Body of a 2 kW servo motor without a fan. It holds the stator and sheds about 100 W of winding heat. Datum: front end, on the axis; z rearward, y up.
- Front flange at z 0: 116 mm spigot. Rear bracket at z 136.5: 118 mm spigot. Both spigots are 5 mm long, both joint faces 130 mm square. Each is held by four M5 screws at x ±33.5, y ±58, reaching 9 mm in.
- Stator: steel ring 118.2 ±0.015 mm, z 26.5 to 113.5, entering from the rear. No slip at 28.5 N m with the frame at 100 °C.
- Four M8 mounting bolts lie ahead at x ±51.3, y ±51.3, on 15 mm washers, and are reached from behind.
- Connector pedestal on a flat at y 65: M4 screws at x ±12, z 107.5 and 117.5; M4 earth screw at x 0, z 102; 13.8 mm lead bush at z 122.5.
- Oil mist, 40 °C air. 12,000 a year.

The section is the same from end to end, so I extrude it in 6063-T6 and saw it to length. Sixteen fins, 2.2 mm thick, then cost no machining.

The bore leaves the die at 114 mm and is turned to 118 for stator and bracket, and to 116 in front. The 1 mm step stops the stator. Interference is 0.2 mm, at least 0.15 with an H7 bore. At 100 °C aluminium has outgrown steel by 0.11 mm, so 0.04 is left. 

The corners are recessed for the mounting bolts. A square recess from 42 mm would leave 0.4 mm of wall at the bore, so a diagonal fills it. A straight diagonal would pass 7.1 mm from the bolt's centre and foul the washer; hollowed to a 16 mm radius, it leaves 8.3 mm.

The M5 threads are 12 mm deep. The holes on top go through the wall, inside the pedestal's sealed foot.

The part in CadQuery (millimetres):

```python
"""Frame."""

import math
import cadquery as cq

TAP_DRILL = {3: 2.5, 4: 3.3, 5: 4.2}
PITCH = {3: 0.5, 4: 0.7, 5: 0.8}
DRILL_POINT = 140
LEAD_IN = 0.5
SIDE = 130
FRAME_AT, FRAME_END = 12.5, 149
FRAME_L = FRAME_END - FRAME_AT
NOTCH = 42  # the corner recesses begin this far from both middle planes
HOLLOW_END, HOLLOW_R = 50.5, 16  # smooth hollow in each recess
BAND_H = 35
FIN_T, FIN_PITCH, FIN_TIP = 2.2, 6.5, 64.6
FIN_FLOORS = (54, 57.5, 60.5, 62.5)  # floors of the gaps, from the corner toward the band
TOP_GROOVES, TOP_GROOVE_W, TOP_GROOVE_DEPTH = (33, 38.2), 3, 1.6
FLUTE_R, FLOOR_FLUTE_PITCH = 0.5, 1.5  # fine ribbing of the ledges and of the floors between the fins
WALL_FLUTES, WALL_FLUTE_PITCH, WALL_FLUTE_R, LEDGE_FLUTES, LEDGE_FLUTE_PITCH = 4, 2.9, 0.9, 7, 1.9
FRONT_BORE, STATOR_BORE = 116, 118
TIE_X, TIE_Y = 33.5, 58  # four M5 in each end
TIE_TAP = 12
LEAD_HOLE_AT, LEAD_HOLE_D = 135, 14
POWER_SOCKET_AT = 125
PEDESTAL_SCREW_X = 5
PEDESTAL_SCREW_Y = 12
EARTH_AT = 114.5
STACK_AT = 39
TIE_SPOTS = [(i * TIE_X, j * TIE_Y) for i in (-1, 1) for j in (-1, 1)]
PEDESTAL_SPOTS = [(i * PEDESTAL_SCREW_X, j * PEDESTAL_SCREW_Y) for i in (-1, 1) for j in (-1, 1)]


def half_section(points):
    """A closed outline of (radius, z), to be revolved about z."""
    return cq.Workplane("XZ").polyline(points).close()


def point_length(d):
    """The length of a drill's cone."""
    return d / 2 / math.tan(math.radians(DRILL_POINT / 2))


def drilled_depth(size, depth):
    """A blind tapped hole is drilled three pitches past its thread."""
    return depth + 3 * PITCH[size]


def tapped_hole(size, depth):
    """A blind tapped hole from z = 0 downward, to be subtracted."""
    core, floor = TAP_DRILL[size] / 2, drilled_depth(size, depth)
    return half_section([
        (0, 0), (size / 2 + LEAD_IN, 0), (size / 2, -LEAD_IN), (size / 2, -depth),
        (core, -depth), (core, -floor), (0, -floor - point_length(2 * core)),
    ]).revolve(360, (0, 0, 0), (0, 1, 0))


def extruded_frame():
    """The extrusion: flat bands, fins, grooves and ribbed corner recesses."""
    half = SIDE / 2
    fins = [NOTCH - FIN_T / 2 - k * FIN_PITCH for k in range(len(FIN_FLOORS))]
    gaps = [(floor, fin - FIN_PITCH / 2) for floor, fin in zip(FIN_FLOORS[:-1], fins)]
    flutes = [(x, y + j * FLOOR_FLUTE_PITCH / 2) for x, y in gaps for j in (-1, 1)]
    flutes += [(FIN_FLOORS[-1], (fins[-1] - FIN_T / 2 + BAND_H / 2) / 2)]
    flutes += [(HOLLOW_END + 1 + k * LEDGE_FLUTE_PITCH, NOTCH) for k in range(LEDGE_FLUTES)]
    wall_flutes = [(NOTCH, HOLLOW_END + 1 + k * WALL_FLUTE_PITCH) for k in range(WALL_FLUTES)]

    quarter = (
        cq.Workplane("XY")
        .polyline([
            (NOTCH, HOLLOW_END), (NOTCH, half), (0, half), (0, 0), (half, 0), (half, BAND_H / 2),
            (FIN_FLOORS[-1], BAND_H / 2), (FIN_FLOORS[-1], NOTCH), (HOLLOW_END, NOTCH),
        ])
        .radiusArc((NOTCH, HOLLOW_END), HOLLOW_R)
        .close()
        .extrude(FRAME_L)
        .edges(
            cq.selectors.NearestToPointSelector((NOTCH, half, FRAME_L / 2))
            + cq.selectors.NearestToPointSelector((half, BAND_H / 2, FRAME_L / 2))
        )
        .fillet(0.6)
    )
    fin_bars = (
        cq.Workplane("XY")
        .pushPoints([(FIN_TIP - 3 * FIN_T / 2, fin) for fin in fins])
        .slot2D(3 * FIN_T, FIN_T)  # round tip
        .extrude(FRAME_L)
    )
    fin_gaps = (
        cq.Workplane("XY")
        .pushPoints([(x + half / 2, y) for x, y in gaps])
        .rect(half, FIN_PITCH - FIN_T)
        .extrude(FRAME_L)
        .edges("|Z")
        .fillet(0.8)
    )
    top_grooves = (
        cq.Workplane("XY")
        .pushPoints([(x, half) for x in TOP_GROOVES])
        .rect(TOP_GROOVE_W, 2 * TOP_GROOVE_DEPTH)
        .extrude(FRAME_L)
        .edges("|Z")
        .fillet(0.8)
    )
    return (
        quarter
        .union(fin_bars)
        .cut(fin_gaps)
        .cut(top_grooves)
        .cut(cq.Workplane("XY").pushPoints(wall_flutes).circle(WALL_FLUTE_R).extrude(FRAME_L))
        .cut(cq.Workplane("XY").pushPoints(flutes).circle(FLUTE_R).extrude(FRAME_L))
        .mirror("YZ", union=True)
        .mirror("XZ", union=True)
    )


FRAME_BORE = [(STATOR_BORE / 2 + LEAD_IN, FRAME_L), (STATOR_BORE / 2, FRAME_L - 2 * LEAD_IN), (STATOR_BORE / 2, STACK_AT - FRAME_AT), (FRONT_BORE / 2, STACK_AT - FRAME_AT), (FRONT_BORE / 2, 2 * LEAD_IN), (FRONT_BORE / 2 + LEAD_IN, 0)]
FRAME_TAPS = [(y, POWER_SOCKET_AT + x - FRAME_AT) for x, y in PEDESTAL_SPOTS] + [(0, EARTH_AT - FRAME_AT)]

frame = (
    extruded_frame()
    .cut(half_section([(0, FRAME_L), *FRAME_BORE, (0, 0)]).revolve(360, (0, 0, 0), (0, 1, 0)))
    .cut(cq.Workplane("XZ").pushPoints(FRAME_TAPS).circle(4 / 2).extrude(-SIDE))
    .cut(cq.Workplane("XZ").pushPoints([(0, LEAD_HOLE_AT - FRAME_AT)]).circle(LEAD_HOLE_D / 2).extrude(-SIDE))
)
for x, y in TIE_SPOTS:
    for z, turn in ((0, 180), (FRAME_L, 0)):
        frame = frame.cut(tapped_hole(5, TIE_TAP).rotate((0, 0, 0), (1, 0, 0), turn).translate((x, y, z)))

result = frame
```
